Two scrubbing discs spin under a steel deck plate and throw water outward. Something must catch it all round, yet give way at door sills.

- Datum: floor, midway between the disc axes, deck at work with new brushes
- Plate: underside z 72.2, top z 77. Its edge follows two circles of radius 122 at x ±116, joined by waists of radius 40
- Discs: radius 114, 230 rpm; brushes wear by up to 18 mm, and the deck sinks with them
- Eight M5 screws on top, four about each disc axis on a 113 radius: 35° either side of straight outward, and 10° inward of straight ahead and straight behind. They have flanged sleeves: 7.6 mm stems, flange underside 2.5 above the plate
- Lift parts stand on and above the plate's middle, 127 wide over their screw heads
- Wheels run close behind, and as the deck lifts, the plate's front edge passes 5.6 mm behind the frame's nose plate: stay within 5 mm of the plate's edge
- Water and detergent
- 3,000 a year

EPDM stands up to water and detergent and folds back at a sill. One moulded piece follows the whole figure-eight edge, with no joint to leak.

The wall hangs to 20 mm above the floor: 18 mm for the full brush wear, and 2 mm for the lip that is then folded under it. Alone, the wall would let water thrown from the lowest 20 mm of new bristles escape. So a lip 1.5 mm thick carries its outer face on down, to 3 mm above the floor. It is slit every 25 mm, and bends aside as the brushes wear. The slits are 1 mm wide, with round ends against tearing.

Behind the discs the bent lip trails up to 20 mm outside the plate, but only at the floor. There the round wheels are still over 30 mm away, and the nose plate is far above. In front it trails inward. Late in the brushes' life its tips lie up to 5 mm under the discs' edge, where the bristles wear them, so look at the lip whenever the brushes are changed.

The wall is 2.9 mm thick. Wall and lip together lean outward by 1.3 mm toward the lower edge, which lets them leave the mould. At its widest, the hanging lip's edge, the skirt stands 4.5 mm outside the plate.

A 3 mm flange lies on the plate and reaches 18 mm in from its edge. The sleeves squeeze it to 2.5 mm, while the screws tighten on metal and so stay tight. The sleeve holes are 8 mm.

Across the middle 128 mm the flange is cut away for the lift. There the wall ends 1 mm below the plate's top.

The part in CadQuery (millimetres):

```python
"""Deck skirt."""

import math
import cadquery as cq

SIDES = (1, -1)
FAR = 600
T5 = 4.76
WALL = 3
TOWER_HALF = 50
TOWER_Z = 77
DISC_X = 116
DECK_R = 122
DECK_Z = TOWER_Z - T5
WAIST_R, DECK_SKIRT_LOW = 40, 20  # at full brush wear, 2 are left for the folded lip
DECK_LIP_LOW, DECK_LIP_T, DECK_SLITS, SLIT_W = 3, 1.5, 52, 1  # the slits are 25 apart


def polar(radius, angle):
    """A point at an angle from +y toward +x."""
    return radius * math.sin(math.radians(angle)), radius * math.cos(math.radians(angle))


DECK_SKIRT_SEATS = [(s * (DISC_X + x), y) for s in SIDES for x, y in (polar(DECK_R - 9, a) for a in (-10, 55, 125, 190))]


def figure_eight(grow, z):
    """The deck's outline, grown outward."""
    waist_y = math.sqrt((DECK_R + WAIST_R) ** 2 - DISC_X**2)
    share = (DECK_R + grow) / (DECK_R + WAIST_R)
    x, y = DISC_X * (1 - share), waist_y * share
    end_x, middle_y = DISC_X + DECK_R + grow, waist_y - WAIST_R + grow
    return (
        cq.Workplane("XY", origin=(0, 0, z))
        .moveTo(x, y)
        .threePointArc((end_x, 0), (x, -y))
        .threePointArc((0, -middle_y), (-x, -y))
        .threePointArc((-end_x, 0), (-x, y))
        .threePointArc((0, middle_y), (x, y))
        .close()
        .val()
    )


def eight_body(*levels):
    return cq.Workplane(obj=cq.Solid.makeLoft([figure_eight(*level) for level in levels], True))


outer = eight_body((WALL + 1.5, DECK_LIP_LOW), (WALL + 0.2, TOWER_Z + WALL))
outer = outer.cut(eight_body((-18.5, DECK_Z), (-18, TOWER_Z + 5)))

room = eight_body((1.6, DECK_LIP_LOW - 1), (0.3, TOWER_Z))
lip_room = eight_body((WALL + 1.5 - DECK_LIP_T, DECK_LIP_LOW - 1), (WALL + 1.2 - DECK_LIP_T, DECK_SKIRT_LOW))  # leaves the thin lip under the wall
piece = outer.cut(room).cut(lip_room)

screw_holes = cq.Workplane("XY", origin=(0, 0, TOWER_Z - 1)).pushPoints(DECK_SKIRT_SEATS).circle(8 / 2).extrude(WALL + 2)
tower_gap = cq.Workplane("XY", origin=(0, 0, TOWER_Z + 9)).box(2 * TOWER_HALF + 28, 2 * FAR, 20)
piece = piece.cut(screw_holes).cut(tower_gap)

path = figure_eight(WALL + 1.5 - DECK_LIP_T / 2, 0)
for k in range(DECK_SLITS):  # they let the lip bend aside
    at = (k + 0.5) / DECK_SLITS
    along = path.tangentAt(at)
    plane = cq.Plane(path.positionAt(at), along, along.cross(cq.Vector(0, 0, 1)))
    piece = piece.cut(cq.Workplane(plane).slot2D(2 * DECK_SKIRT_LOW - 2, SLIT_W, 90).extrude(2, both=True))

result = piece
```
